Please design the seat for the rear bearing of a servo motor. The bearing is a 6206, 62 mm outside and 16 wide. Its outer ring has to slide along the axis as the motor warms, but must not hammer a loose seat: it carries up to 1.4 kN sideways.

The seat goes into an aluminium bracket, in a 68 mm bore 20.5 mm deep. From the floor of that bore, the bearing's rear face stands at 3.5 mm. A wave spring, 61 mm outside and 53 inside, pushes on that face with 150 N and needs 2 mm of height. A 24 mm shaft neck passes through the middle.

The bracket may run 100 K above room temperature, and the seat must stay tight in it. The bearing bore has to run true to the bracket's spigot. One a motor, 5,000 a year.

Steel is the natural choice, because the bearing's ring is steel and the two grow alike with heat. C45 tube is turned, parted off and faced.

Aluminium outgrows steel by about 0.07 mm on 68 mm in 100 K. With an outside of 68.07 mm no press would be left at that rise, and a bore only slightly over size would make the seat loose. The outside is therefore drawn at 68.13 mm, and held between 68.12 and 68.14 mm. In a 68 H7 bore, which may measure 68.03 mm, at least 0.02 mm of press then remains at 100 K. A small lead at the inner end starts it in the bore.

Pressing closes the thin wall unevenly. The bore therefore goes in with stock and is finished in the bracket to 62.02 mm, which gives the ring 0.02 mm to slide and makes the seat true to the spigot. As the bracket warms by 100 K its grip eases, and the bore springs open by about 0.02 mm. The play is then about 0.04 mm, which a plain H7 seat may also have.

At the floor a lip 1.5 mm thick carries the spring and leaves it exactly 2 mm. The lip's 50 mm opening lies inside the spring's 53 mm and clears the shaft neck widely. The length of 20.5 mm fills the bore and covers the bearing with 1 mm over.

CAD program (build123d, mm):

```python
"""Bearing sleeve."""

from functools import cache
from build123d import *

REAR_BEARING = (30, 62, 16)
WAVE_ROOM = 2
# The bracket outgrows the sleeve by 0.07 in 100 K, and the press must outlast that.
SLEEVE_D, SLEEVE_PRESS, SLEEVE_PLAY, SLEEVE_LIP_D, SLEEVE_LIP_T = 68, 0.13, 0.02, 50, 1.5


def half_section(points, radius=0):
    """Half of a round piece's section, from (r, z) corners."""
    with BuildSketch(Plane.XZ) as sketch:
        with BuildLine():
            if radius:
                FilletPolyline(points, radius=radius, close=True)
            else:
                Polyline(points, close=True)
        make_face()
    return sketch.sketch


SLEEVE_L = SLEEVE_LIP_T + WAVE_ROOM + REAR_BEARING[2] + 1


def bearing_sleeve_profile():
    r, bore = (SLEEVE_D + SLEEVE_PRESS) / 2, (REAR_BEARING[1] + SLEEVE_PLAY) / 2
    return ([(r - 0.3, SLEEVE_L), (r, SLEEVE_L - 0.3), (r, 1), (r - 0.6, 0)],
            [(bore + 0.6, SLEEVE_L), (bore, SLEEVE_L - 0.6), (bore, SLEEVE_LIP_T), (SLEEVE_LIP_D / 2, SLEEVE_LIP_T), (SLEEVE_LIP_D / 2, 0)])


@cache
def make_bearing_sleeve():
    """The rear bearing slides in it, and the wave spring bears on its lip"""
    outside, inside = bearing_sleeve_profile()
    with BuildPart() as part:
        revolve(half_section([*outside, *reversed(inside)]), Axis.Z)
    return part.part


result = make_bearing_sleeve()
```
